A 327 kg battery tray rolls sideways out of a floor cleaner. Something must stop it at each end: for good on one side, and on the other by a piece that one gloved hand can take out without tools. Use one design for both, 240 a year.

Datum: the top of the 10 mm deck, on the tray's centre line. The deck has two slots beside the tray's end, centred 85 mm each side of the line, 30.8 mm long and 7.2 mm wide. The tray's end is a flat plate 371 mm wide and 120 mm high. Its outer face is 3.5 mm from the slots' long centre line, and its lower edge is 10 mm above the deck. Between that plate and the outer panel there are 17.5 mm on the fixed side and 20.5 mm on the other. In a knock the tray pushes with 3 kN. It must not shake out on rough floors.

A flat plate that drops into the deck needs no fastener, and gravity keeps it there. I cut it from 6 mm S355 by laser, tumble the edges for the hand's sake, and powder-coat it. The fixed bar is welded to the deck along both sides of its foot, so it stays bare until the frame is painted.

Two tabs, 30 mm wide, fit the slots with 0.8 mm of play lengthwise and 1.2 mm across, which leaves room for paint. They are 25 mm long, so they reach 15 mm below the deck and a jolt won't free them. Their lower corners are rounded to find the slots.

Pushed by the tray, the bar leans back within its play and is loaded at the tray's lower edge, 10 mm up. The tabs then bend by 3000 × 10 / 360 = 83 MPa, well within S355. The fixed bar can't lean, but its welded foot is 300 mm long: even pushed at its top, 65 mm up, it sees only 3000 × 65 / 1800 = 108 MPa.

The body is 300 mm long, to meet the tray squarely, and 65 mm high. That gives room for a 94 × 24 mm hand slot. But the tray's end stands 0.5 mm behind the slot and rises past the bar, so fingers get only 6.5 mm in, and at most 14 mm with the bar leaned out: too little for a glove. So the loose bar has a loop of polyester webbing, 25 mm wide and 1.5 mm thick, through the slot and over the top edge, standing 150 mm clear of the bar, to lift it by. Polyester stands battery acid, and the loop is sewn shut after coating. Behind the bar the webbing is 1 mm thicker than the gap, so the bar stands leaned out by that much. Its play allows 7 mm there, so a pushing tray still meets it at the lower edge. The loop is tucked up behind the outer panel. The model below is the steel alone, which is the same for both bars.

CAD program (FreeCAD, mm):

```python
"""Holding bar."""

import FreeCAD as App
import Part
from FreeCAD import Vector

PLATE = 6
BAR_TABS = (70, 100)

inner, outer = BAR_TABS
middle = (inner + outer) / 2


def edges_along_x(shape, z):
    """Edges of the shape that run along X at height z."""
    return [
        e
        for e in shape.Edges
        if all(abs(v.Z - z) < 1e-6 for v in e.Vertexes)
        and abs(e.Vertexes[0].Y - e.Vertexes[-1].Y) < 1e-6
    ]


bar = Part.makeBox(PLATE, 300, 65, Vector(-PLATE / 2, -150, 0))
bar = bar.makeFillet(10, edges_along_x(bar, 65))

tabs = []
for y in (-middle, middle):
    tab = Part.makeBox(
        PLATE, outer - inner, 25, Vector(-PLATE / 2, y - (outer - inner) / 2, -25)
    )
    tabs.append(tab.makeFillet(4, edges_along_x(tab, -25)))

# The loose bar's webbing loop, left out here, passes through this slot
y, z, r = 70 / 2, 40, 12
outline = Part.Wire(
    [
        Part.LineSegment(Vector(-PLATE, -y, z - r), Vector(-PLATE, y, z - r)).toShape(),
        Part.Arc(
            Vector(-PLATE, y, z - r),
            Vector(-PLATE, y + r, z),
            Vector(-PLATE, y, z + r),
        ).toShape(),
        Part.LineSegment(Vector(-PLATE, y, z + r), Vector(-PLATE, -y, z + r)).toShape(),
        Part.Arc(
            Vector(-PLATE, -y, z + r),
            Vector(-PLATE, -y - r, z),
            Vector(-PLATE, -y, z - r),
        ).toShape(),
    ]
)
slot = Part.Face(outline).extrude(Vector(2 * PLATE, 0, 0))

result = bar.multiFuse(tabs).cut(slot).removeSplitter()
Part.show(result)
```
